- Softens the last contact between an air piston and the end of its cylinder.
- Datum: the piston's face, on its axis.
- Piston: oval, in a bore 24 x 42 mm with arcs R9 and R34.5. Two holes, 2.6 mm across and 2 mm deep, lie 12.5 mm above and below the axis.
- A steel foot 16 mm across stands on the face, with a 17.6 mm flange starting 1.5 mm above it.
- The cylinder's end face has an air slot across it, 11.6 mm wide and 38.6 mm long in the bore's long direction. Its ends must stay open to the piston when the two touch. A round opening on the axis, 18.5 mm across, takes in the flange, so that the end face meets the buffer first.
- Blow: up to 1 J each stroke.
- Greasy air, -10 to +60 °C.
- 12,000 a year.

1 J at every stroke end wants a tough elastomer. Polyurethane of 92 Shore A takes it; I estimate 0.6 mm of squeeze and a peak of 3.3 to 4.5 kN, to be tested. It is injection-moulded.

The plate is 1.5 mm thick, which fills the space under the flange. Its 16.2 mm hole clears the foot but not the flange, which overlaps it by 0.7 mm all round and keeps it on. No glue is needed.

The outline follows the oval, 1.2 mm inside the bore wall, which gives the rubber room to spread. It is cut off at 34 mm in the long direction. The 38.6 mm slot then stays open by 2.3 mm at each end, and fresh air reaches the piston even at full contact.

Two pegs, 2.5 mm across and 1.5 mm long, drop into the piston's holes and keep the oval in line. The edge has 1 degree of draft, and the mould parts on the face that lies on the piston.

The part in build123d (millimetres):

```python
"""End buffer. With z = 0 on the piston's face."""

import math
from build123d import *

BORE_W, BORE_H, APEX_R = 24, 42, 9
APEX_Y = BORE_H / 2 - APEX_R
FLANK_R = (APEX_Y**2 + BORE_W**2 / 4 - APEX_R**2) / (BORE_W - 2 * APEX_R)
FLANK_X = FLANK_R - BORE_W / 2
FLANK_ANGLE = math.atan2(APEX_Y, FLANK_X)
BUFFER_T, BUFFER_INSET, BUFFER_H, BUFFER_CORNER, BUFFER_PLAY, BUFFER_DRAFT = 1.5, 1.2, 34, 2, 0.2, 1
PEG_D = 2.5
PEG_L = 1.5
PEG_Y = 12.5
PEG_CHAMFER = 0.3
PEG_PLACES = [(0, PEG_Y), (0, -PEG_Y)]
FOOT_D = 16
UNDER_TOP = (Align.CENTER, Align.CENTER, Align.MAX)


def oval_corner(inset):
    """Where a flank meets an apex arc, on the oval that lies inset inside the bore."""
    r = APEX_R - inset
    return r * math.cos(FLANK_ANGLE), APEX_Y + r * math.sin(FLANK_ANGLE)


def oval(inset=0):
    """The bore's outline, drawn in by inset all round."""
    x, y = oval_corner(inset)
    with BuildSketch(mode=Mode.PRIVATE) as outline:
        with BuildLine():
            for s in (1, -1):
                ThreePointArc((s * x, -s * y), (s * (BORE_W / 2 - inset), 0), (s * x, s * y))
                ThreePointArc((s * x, s * y), (0, s * (BORE_H / 2 - inset)), (-s * x, s * y))
        make_face()
    return outline.sketch.face()


outline = oval(BUFFER_INSET)
with BuildPart() as buffer:
    with BuildSketch() as plate:
        add(outline)
        Rectangle(BORE_W, BUFFER_H, mode=Mode.INTERSECT)
        fillet(plate.vertices().filter_by(lambda v: abs(abs(v.Y) - BUFFER_H / 2) < 0.01), BUFFER_CORNER)
    extrude(amount=BUFFER_T, taper=BUFFER_DRAFT)
    Hole((FOOT_D + BUFFER_PLAY) / 2)
    with Locations(*PEG_PLACES):
        Cylinder(PEG_D / 2, PEG_L, align=UNDER_TOP)
    chamfer(buffer.edges().group_by(Axis.Z)[0], PEG_CHAMFER)

result = buffer.part
```
